Three arches cross the body of a toy racing car. They give it its rounded back, carry a hand that leans on it, and keep two long side plates from spreading.

Measure from the floor's top face on the centre line. The floor is 2 mm thick, with slots 6.75 mm across the car and 2.25 mm along it, centred 16.75 mm to each side. The side plates are 2 mm thick, centred 29.5 mm out, and their top edges stand 12 mm high. Wheels turn beyond 40.5 mm. A flat emblem, 2 mm high, passes under one arch within 6 mm of the centre line, and its corners reach just under it 26 to 27.5 mm out.

The worst load is 60 N straight down on the crown. Yearly need: 6,000.

The load lies in the arch's own plane, so a 2 mm plywood plate on edge carries it well, and the laser cuts it without a tool.

It stands on two legs, each 9.5 mm wide, with a 6.5 mm tenon glued through the floor. Between them the arch is 14.5 mm deep at the crown. With 60 N in the middle and legs 33.5 mm apart, bending is 502 N mm over 70 mm³, about 7 MPa. The underside is 10.5 mm up, well over the emblem.

Outside the legs the tips reach 36 mm, which leaves 4.5 mm to the wheels. A 2.25 mm notch in each drops about 1.5 mm over the side plate and locks it upright. The notch's end stays 0.25 mm above the plate, so the legs seat on the floor first.

CAD program (CadQuery, mm):

```python
"""Rib, drawn flat: Y is up and the floor's top face lies at Y = 0. FLOOR_TOP and FRONT_TOP are heights above the ground."""

import cadquery as cq

PLY = 2
PLAY = 0.25  # in every laser-cut slot and glued bore, for the beam's scatter and the sheet's thickness
TAB_LEAD = 0.4  # chamfer on the corners of every tab
FLOOR_TOP = 33
FRONT_HALF = 28.5
FRONT_X = FRONT_HALF + PLY / 2
FRONT_TOP = 45
RIB_HALF, RIB_HEIGHT, RIB_TIP, RIB_UNDER = 36, 25, 15, 10.5
RIB_LEG, RIB_ARMPIT = (12, 21.5), 13
RIB_CHIN, RIB_CHIN_RADIUS = [(27, RIB_UNDER), (32, RIB_UNDER), (RIB_HALF, RIB_TIP - 1)], 5
RIB_TENON, RIB_TENON_X = 6.5, sum(RIB_LEG) / 2


def mirrored(points):
    return [(-x, y) for x, y in reversed(points)]


inner, outer = RIB_LEG
half = [(inner, RIB_UNDER), (inner, 0), (outer, 0), (outer, RIB_ARMPIT), *RIB_CHIN, (RIB_HALF, RIB_TIP)]

back = (
    cq.Workplane("XY")
    .moveTo(RIB_HALF, RIB_TIP)
    .threePointArc((0, RIB_HEIGHT), (-RIB_HALF, RIB_TIP))
    .close()
    .extrude(PLY)
)
tenons = (
    cq.Workplane("XY")
    .pushPoints([(-RIB_TENON_X, -PLY / 2), (RIB_TENON_X, -PLY / 2)])
    .rect(RIB_TENON, PLY)
    .extrude(PLY)
)
notches = (  # the notches lock the side plates
    cq.Workplane("XY")
    .center(0, FRONT_TOP - FLOOR_TOP + PLAY - RIB_UNDER / 2)
    .rarray(2 * FRONT_X, 1, 2, 1)
    .rect(PLY + PLAY, RIB_UNDER)
    .extrude(PLY)
)

rib = (
    cq.Workplane("XY")
    .polyline(half + mirrored(half))
    .close()
    .extrude(PLY)
    .edges("|Z")
    .filter(lambda e: abs(abs(e.Center().x) - RIB_CHIN[1][0]) < 0.01)
    .fillet(RIB_CHIN_RADIUS)
    .union(back)
    .union(tenons)
    .edges("|Z and <Y")
    .chamfer(TAB_LEAD)
    .cut(notches)
)

result = rib
```
